Between a clamp's screw and the steel plate that it holds down we want a loose pad, so that the screw doesn't dig into the plate.

Measure from the plate's upper face (z = 0) on the screw's axis. The screw is M20 with a flat tip, presses with 10 kN, and can be wound down to z = 10 at the lowest. It hangs in an arm whose underside is at z = 35. Under the plate, on the same axis, stands a solid round rest of 84 mm diameter. The plate's edge is 55 mm from the axis.

The pad is slipped in from the side with the screw wound up, and must not wander in service. Four go on each machine, 200 a year.

The load should go straight down into the rest, so the pad has the rest's diameter, 84 mm. It then ends 13 mm inside the plate's edge and presses with 10,000 / 5,540 = 1.8 MPa on average.

It is turned from S235 bar, 22 mm high, which passes easily through the 35 mm under the arm. The screw's tip stands in a flat-bottomed recess, 20.5 mm wide and 6 mm deep, so the pad can't slide out sideways. A small chamfer helps the tip to find it.

The floor under the tip is 16 mm thick. It spreads the load, and it leaves the screw 6 mm of travel before it reaches its lowest position. The outer edges are chamfered 0.5 mm, and the pad is painted.

The model, in FreeCAD:

```python
"""Clamp pad."""

import FreeCAD as App
import Part
from FreeCAD import Vector

LEAD_IN = 0.5

CLAMP_PAD_HIGH, CLAMP_PAD_FLOOR = 22, 16

pad = Part.makeCylinder(84 / 2, CLAMP_PAD_HIGH)
bore = Part.makeCylinder(20.5 / 2, CLAMP_PAD_HIGH - CLAMP_PAD_FLOOR + 1, Vector(0, 0, CLAMP_PAD_FLOOR))
pad = pad.cut(bore)

# All round edges but the one at the floor of the bore
rims = [e for e in pad.Edges
        if isinstance(e.Curve, Part.Circle) and abs(e.CenterOfMass.z - CLAMP_PAD_FLOOR) > 0.001]

result = pad.makeChamfer(LEAD_IN, rims)
Part.show(result)
```
